People round a robot must see its state from any side, by a glowing band at the tool end. The band closes a groove 9 mm high between two metal parts of 96 mm outside, round a neck of 87.94 mm; a strip of blue LEDs, 5 mm wide with a light every 2 mm or so, lies in the neck behind it, its face at a radius of 41.6 mm and centred on the groove's height. Splashed water must stay out, the two metal parts are screwed together through the neck and carry all the load, and 500 are needed a year.

The ring has to pass light, yet hide the single LEDs. Opal acrylic does both, and a plain ring can be turned and parted from tube without a mould.

It is 96 mm outside, flush with its neighbours, and 88.2 mm inside, so it slips over the neck. That leaves a wall of 3.9 mm to scatter the light. The LEDs sit 2.5 mm behind it, more than their own spacing, which helps the spots to merge.

The ring is 8.7 mm high in a 9 mm groove. The metal parts therefore seat on each other and never squeeze the acrylic, which could crack. The ring is bedded in clear sealant on the lower part, and more of it fills the 0.3 mm above, so water stays out at both faces. The two upper edges have a small chamfer.

The model, in CadQuery:

```python
"""Light ring. z = 0 is the seam of the robot's last joint, 15 mm above the top of the groove; the tool is below."""

import cadquery as cq

r = 48  # outside
LIGHT_TOP = -15
LIGHT_BOTTOM = -24
LIGHT_PLAY = 0.3  # filled with sealant, so that the two metal parts seat on each other and the ring carries no load
TOOL_NECK_R = 44

ring = (
    cq.Workplane("XY", origin=(0, 0, LIGHT_BOTTOM))
    .circle(r)
    .circle(TOOL_NECK_R + 0.1)
    .extrude(LIGHT_TOP - LIGHT_PLAY - LIGHT_BOTTOM)
    .faces(">Z")
    .edges()
    .chamfer(0.3)
)

result = ring
```
